- Closes one end of a small chute that takes surplus metal powder from a printer into a bottle.
- Datum: the middle of the trough's floor, on its underside.
- Trough: bent from 1.5 mm 304 stainless sheet. Outside, it is 40 mm wide at the floor, and its sides rise at 61° to about 156 mm at a height of 104.8 mm. Both ends are cut square and open.
- Flange: a 4 mm plate of 304 lies on top at 104.8 mm, and reaches 7 mm past the trough's end.
- Powder and argon must not leak, and no ledge inside may hold powder.
- Load: less than 1 l of powder sliding through, argon at 70 mbar at most, and about 66 N from the valve and the full bottle, which hang under the trough.
- 120 a year, two to a chute.

The loads are small. Taken as a strip held only at top and bottom, the plate sees 26 N/mm² from 70 mbar, where 304 yields at about 200. If the two plates alone carried the 66 N, their 324 mm of seam under the flange would see 0.14 N/mm². Tight seams and a smooth inside are what count.

I set the plate against the trough's end, not between its sides. Then its size needs no close fit, and nothing inside stands in the powder's way.

It is a plain trapezium, 44 mm wide at the bottom, 162 mm at the top and 104.8 mm high. It overlaps the trough's sides by 2 mm at the floor and about 3 mm at the top, which gives the TIG weld a ledge to run along. Its lower edge is flush with the floor's underside, and there the two edges are melted together. The top edge meets the flange, and 5.5 mm of flange remain outside it for that seam.

The sheet is 1.5 mm 304 like the trough, so both edges melt alike. Laser cutting gives the outline without any tool, and the same piece serves both ends.

The model, in OpenSCAD:

```openscad
// Chute cheek, lying flat: y is the height, and z = 0 is the face that lies against the trough's end.
// The origin is the middle of the floor's underside at that end.

$fn = 96;

function span(size, middle = 0) = [middle - size / 2, middle + size / 2];
function length_of(ends) = ends[1] - ends[0];

SHEET = 1.5;
DECK_Z = [525, 545];
AXIS_X = 188;
SLOT_X = span(152, AXIS_X);
CHUTE_Z = [415, DECK_Z[0] - 5.2];  // under a flange of 4 and a gasket squeezed to 1.2
CHUTE_FLOOR = 40;

low = CHUTE_FLOOR / 2 + 2;
high = length_of(SLOT_X) / 2 + 5;

linear_extrude(SHEET)
    polygon([
        [-low, 0],
        [low, 0],
        [high, length_of(CHUTE_Z)],
        [-high, length_of(CHUTE_Z)]
    ]);
```
